Please design the loose lid on top of a robot vacuum; 300,000 a year. It hides the dust bin and the power switch, and customers lift it off with one finger.

It lies in a recess in the white top shell, 229.2 mm wide with 30 mm corners and 4.5 mm deep. Measured back from the recess's front wall:
- the bin's opening in the recess floor ends at 116.7 mm;
- the recess itself ends at 128.2 mm, with a sloping rear wall for the finger;
- two 6 x 2 mm magnets sit in the floor at 53.4 mm, 98 mm either side of the middle, 0.1 mm below the surface.

The lid's top must be flush with the shell. Parts of the bin's handle stand up to 1.9 mm above the recess floor. The lid is the face that buyers see first.

The lid has to look good, sit flush and lift without tools. I mould it in ABS, from a polished cavity and gated at the edge to keep marks off the top.

The plate is 228.5 x 117 mm, which leaves 0.35 mm at the sides and front. At that length it just covers the bin's opening and leaves nearly 11 mm behind it for a fingertip.

Thickness is set from below: 2.2 mm under a flush top clears the handle's parts by 0.4 mm. The moulded heights of bin, chassis and shell can together stray by about 0.3 mm. A 2.5 mm plate clears the handle by only 0.1 mm, so at worst it would ride on it, some 0.2 mm proud, and rock. A rim 2.3 mm deep and about 1.2 mm wide stands on the recess floor, except across the bin's opening, and carries the plate at that height. At the rear the rim is set 3.3 mm in, so the finger finds an edge to pull.

Two bosses take 6 x 2 mm magnets over those in the shell. They sit 0.2 mm above the recess floor, so the pairs stay 0.3 mm apart and the rim, not the magnets, takes the contact.

CAD program (build123d, mm):

```python
"""Lid, drawn in its place on the robot: +y is forward, and z is the height above the ground.
The recess's front wall is at y = 45.35, and its floor at z = 75.5."""

from math import radians, tan
from build123d import *

LID_T = 2.2  # clears the bin's handle by 0.4
DRAFT = 1
TOP = 80
CEILING = TOP - LID_T  # the plate's underside
LID_W = 228.5
LID_FRONT = 45
LID_REAR = -72
LID_R = 30
RECESS = 75.5
LID_MAGNETS, MAGNET_D, MAGNET_H = [(98, -8), (-98, -8)], 6, 2
CUT = Mode.SUBTRACT


def drafted(outline, start, end, draft=DRAFT, plane=Plane.XY):
    """The outline at depth start, carried to depth end; it narrows by the draft on the way."""
    face, way = outline.faces()[0], Vector(0, 0, end - start)
    solid = Solid.extrude(face.moved(Pos(0, 0, start)), way)
    if draft:
        sides = [f for f in solid.faces() if abs(f.normal_at().Z) < 0.5]
        solid = solid.draft(sides, Plane((0, 0, start), z_dir=way), draft)
    return solid.moved(plane.location)


def peg(at, diameter, start, end, draft=DRAFT, plane=Plane.XY):
    """A round boss, pin or core that has its diameter at depth start."""
    length, foot = abs(end - start), Plane((*at, start), z_dir=(0, 0, end - start))
    tip = diameter / 2 - length * tan(radians(draft))
    solid = Solid.make_cone(diameter / 2, tip, length, foot) if draft else Solid.make_cylinder(diameter / 2, length, foot)
    return solid.moved(plane.location)


def outline_of(points, radius=0):
    with BuildSketch() as sketch:
        face = Face(Wire.make_polygon([(*p, 0) for p in points]))
        add(face if face.normal_at().Z > 0 else -face)
        if radius:
            fillet(sketch.vertices(), radius)
    return sketch.sketch


def frame(x0, x1, y0, y1, radius=0):
    (x0, x1), (y0, y1) = sorted((x0, x1)), sorted((y0, y1))
    return outline_of([(x0, y0), (x1, y0), (x1, y1), (x0, y1)], radius)


def slab(x0, x1, y0, y1, start, end, draft=DRAFT, radius=0, plane=Plane.XY):
    return drafted(frame(x0, x1, y0, y1, radius), start, end, draft, plane)


def less(solid, *cutters):
    return solid.cut(*cutters).solids()


half = LID_W / 2
with BuildPart() as lid:
    add(slab(-half, half, LID_REAR, LID_FRONT, CEILING, TOP, DRAFT, LID_R))
    fillet(lid.edges().group_by(Axis.Z)[-1], 0.6)
    rim = [slab(-half + a, half - a, LID_REAR + 3 + a, LID_FRONT - a, CEILING, RECESS, draft, LID_R - a) for a, draft in ((0.3, DRAFT), (1.5, -DRAFT))]
    add(less(*rim))  # stands on the floor of the recess
    add([peg(at, MAGNET_D + 2.6, CEILING, RECESS + 0.1) for at in LID_MAGNETS])
    add([peg(at, MAGNET_D + 0.1, RECESS, RECESS + 0.2 + MAGNET_H, 0) for at in LID_MAGNETS], mode=CUT)

result = lid.part
```
